A cabinet door in a public street has a second lock: a bolt with a five-sided head, turned by a special socket key. Its tip blocks a latch rod. Design the seat that holds this bolt in the door. Depths are from the door's outer face (mm).
- Door: sheet 3 thick with a round hole of 40.
- Bolt: head 10 high and 22.2 across its corners; below it a shank of 12 over 15, plain for the first 3 and threaded M12 for the other 12, then a tip 8.5 across and 9 long.
- Latch rod: flat, at depths 27 to 32, with a 10 mm hole on the bolt's axis. The tightened bolt must pass right through it.
- A pull on the locked handle pushes the rod sideways against the tip.
- Pliers must find no hold on the head, and nobody may pull the seat out from the street.
- Rain, -30 to 40 °C.
- Yearly need: 300.

Two depths settle this part. With the head seated 11 mm below the door's face, its top is 1 mm under the surface. The tip then ends at 11 + 15 + 9 = 35 mm, which is 3 mm past the rod.

All its faces are round about one axis, so it is turned from S235 bar, drilled and tapped. It is welded into the door and painted with it.

The recess is 32 mm wide. That leaves 4.9 mm round the head's corners for the wall of the socket key, while the sunken head can't be gripped from the side.

A spigot of 39.8 mm fills the door's hole, flush with the face. Behind the sheet a 44 mm shoulder bears on it, so a pull from the street loads the steel and not just the weld.

The floor is 12 mm thick. Its inner 8.5 mm is threaded M12, which holds the bolt straight when the rod pushes on its tip. Its back, at 23 mm, stays 4 mm clear of the rod.

The first 3.5 mm of the floor's hole is bored out to 13 mm, because the 3 mm of plain shank under the bolt's head won't enter a thread. With thread right up to the seat, the head would stop 3 mm short and stand 2 mm proud of the door, where pliers can grip it, and the tip would end level with the rod's back.

CAD program (CadQuery, mm):

```python
"""Security cup."""

import cadquery as cq

SHEET = 3

# section (radius, z), revolved about z
result = (
    cq.Workplane("XZ")
    .polyline([
        (16, 0), (19.9, 0), (19.9, -SHEET), (22, -SHEET), (22, -14),
        (12, -23), (6, -23), (6, -14.5),  # tapped M12
        (6.5, -14.5), (6.5, -11), (16, -11),  # bored out for the bolt's plain shank
    ])
    .close()
    .revolve(360, (0, 0, 0), (0, 1, 0))
)
```
